- Closes the open inner side of a clean bench's right leg, a sheet-steel shell 726 mm deep and 655 high. With it the leg carries half of a 140 kg bench and its 230 N load. Positions are from the leg's lower front corner (back, up).
- Mains and control cables run inside the leg. They enter from the fan box, which covers the liner from 320 back, at (644, 325) and (690, 550), each through a rubber grommet for a 16 mm hole.
- Cable tie mounts sit on the leg's outer wall at (565, 450) and (220, 530). The control cable leaves upward through a cable gland above the leg's top, 690 back, and is fed into it from inside the leg.
- A switch plate, 170 mm deep and 150 high, is centred at (95, 550). Its four M4 screws are 77 before and behind the centre and 67 above and below; its switches reach into the leg.
- Indoors; 300 a year.

The leg needs a closed side for stiffness, yet a fitter's hand must get in to lay the cables. A flat 1.21 mm steel sheet, laser cut to the leg's full outline and welded on, makes the shell a box. It needs no bend.

Two openings let the hand in. The front one, 138 x 118 mm, hides behind the switch plate, which laps it by 16 mm all round; that leaves metal for four 5.4 mm holes, which take pressed-in M4 nuts. The rear one is 120 mm wide and 190 high, centred at (610, 495), inside the fan box where nobody sees it. It lies opposite the rear tie mount, and its top edge is 65 mm below the leg's top, so the control cable can be guided up into the gland. Its corners are rounded to 15 mm.

The two 16 mm grommet holes stay separate from it. The nearer one keeps 12 mm of sheet between them.

The model, in FreeCAD:

```python
"""Right liner, in its place in the bench.

x runs right from the bench's middle, y back from the worktop's front edge, z up from the floor;
the leg's lower front corner is at y = 90, z = 70.
"""

import FreeCAD as App
import Part
from FreeCAD import Vector

T = 1.21
WIDTH, LEG_W = 1200, 70
KNEE = WIDTH / 2 - LEG_W
LEG_Y = 90
BACK_Y = 816
BASE_Z, DECK_Z = 70, 725
BAY_Y = 720
LEAD_Z, RISER_Y = 395, 780
PLATE, PLATE_Y, PLATE_Z, PLATE_LAP = (150, 170), 185, 620, 16
CLINCH_HOLE = {3: 4.2, 4: 5.4, 6: 8.7}

PLATE_AT = Vector(KNEE, PLATE_Y, PLATE_Z)
PLATE_SCREWS = [PLATE_AT + Vector(0, j * (PLATE[1] - PLATE_LAP) / 2, i * (PLATE[0] - PLATE_LAP) / 2)
                for i in (-1, 1) for j in (-1, 1)]
GROMMETS = [Vector(KNEE, BAY_Y + 14, LEAD_Z), Vector(KNEE, RISER_Y, 620)]
HAND_HOLE = Vector(KNEE, 700, 565)


def pierce(places, d):
    return [Part.makeCylinder(d / 2, 8, at - Vector(4, 0, 0), Vector(1, 0, 0)) for at in places]


def cut_out(at, size, radius):
    """Rounded cutter through the sheet; its size is given along z, then y."""
    h, w = size
    box = Part.makeBox(8, w, h, at - Vector(4, w / 2, h / 2))
    return box.makeFillet(radius, [e for e in box.Edges if e.BoundBox.XLength > 4])


plate = Part.makeBox(T, BACK_Y - LEG_Y, DECK_Z - BASE_Z, Vector(KNEE, LEG_Y, BASE_Z))
cutters = [
    cut_out(PLATE_AT, (PLATE[0] - 2 * PLATE_LAP, PLATE[1] - 2 * PLATE_LAP), 6),  # two hand holes for the wiring
    cut_out(HAND_HOLE, (190, 120), 15),
]
cutters += pierce(GROMMETS, 16)
cutters += pierce(PLATE_SCREWS, CLINCH_HOLE[4])

result = plate.cut(cutters)
Part.show(result)
```
